Design the foot plate for the legs of a field stand. It spreads the load on soft ground and lets the leg be fixed down.

The leg is a steel tube, Ø25 × 1.5 mm, leaning 36° from vertical toward the stand's middle. Its lower end is cut to sit flat, so it covers an ellipse 25 mm wide and 31 mm long. Use the ellipse's centre as datum. The tube is closed at the top, but condensation will gather inside it.

Crews use 12 mm ground stakes, driven upright with a hammer, or anchor bolts of the same size. One foot may carry 400 N. Mud, rain and road salt are normal. Each stand has three legs, which makes 600 plates a year.

The leg is steel tube, so a plate of S235 can be welded straight to it. It is laser-cut from 2.5 mm sheet, tumbled, and coated after welding.

The outline is a round-ended slot, 100 × 70 mm. Under 400 N it presses on the ground with about 0.07 MPa, and soft clay is allowed about 0.075 MPa. A plate of 74 × 40 mm would press with 0.17 MPa, more than twice too heavily, and a foot could sink and tip the stand. Behind the leg the outline extends 35 mm from the datum, which leaves 19.5 mm beyond the tube for the weld.

The stake's hole is Ø13 mm and lies 34 mm outward. The leg leans the other way, so the hammer has a clear path.

A 15 × 5 mm slot runs under the tube's inner-side wall, partly inside the tube and partly outside. Water can leave through it even when the plate lies flat on concrete.

The part in build123d (millimetres):

```python
"""Leg shoe. Has a hole for a stake, and a slot under the leg's wall that drains it. The origin is on the underside, straight below the datum; x points outward"""

from build123d import *

UP = (0, 0, 1)
UNDER = (Align.CENTER, Align.CENTER, Align.MAX)
LEG_D = 25
SHOE, SHOE_HEEL, STAKE_X, STAKE_HOLE_D, SHOE_DRAIN = (100, 70, 2.5), 35, 34, 13, (15, 5)  # wide enough for soft clay; for 12 mm ground stakes or anchor bolts


def at(x, y, z, way=UP, toward=None):
    """A place whose z axis points along way, and whose x axis along toward."""
    return Location(Plane((x, y, z), x_dir=toward, z_dir=way))


def drilled(places, d, depth, blind=False):
    with Locations(*places):
        Cylinder(d / 2, depth, align=UNDER, mode=Mode.SUBTRACT)
    if blind:
        with Locations(*[place * Pos(0, 0, -depth) for place in places]):
            Cone(0, d / 2, 0.3 * d, align=UNDER, mode=Mode.SUBTRACT)


def slot(place, length, width, depth):
    with BuildSketch(Plane(place)) as sketch:
        SlotOverall(length, width)
    extrude(sketch.sketch, -depth, mode=Mode.SUBTRACT)


length, width, t = SHOE
with BuildPart() as part:
    with BuildSketch():
        with Locations((length / 2 - SHOE_HEEL, 0)):
            SlotOverall(length, width)
    extrude(amount=t)
    drilled([at(STAKE_X, 0, t)], STAKE_HOLE_D, t)
    slot(at(-LEG_D / 2, 0, t), *SHOE_DRAIN, t)

result = part.part
```
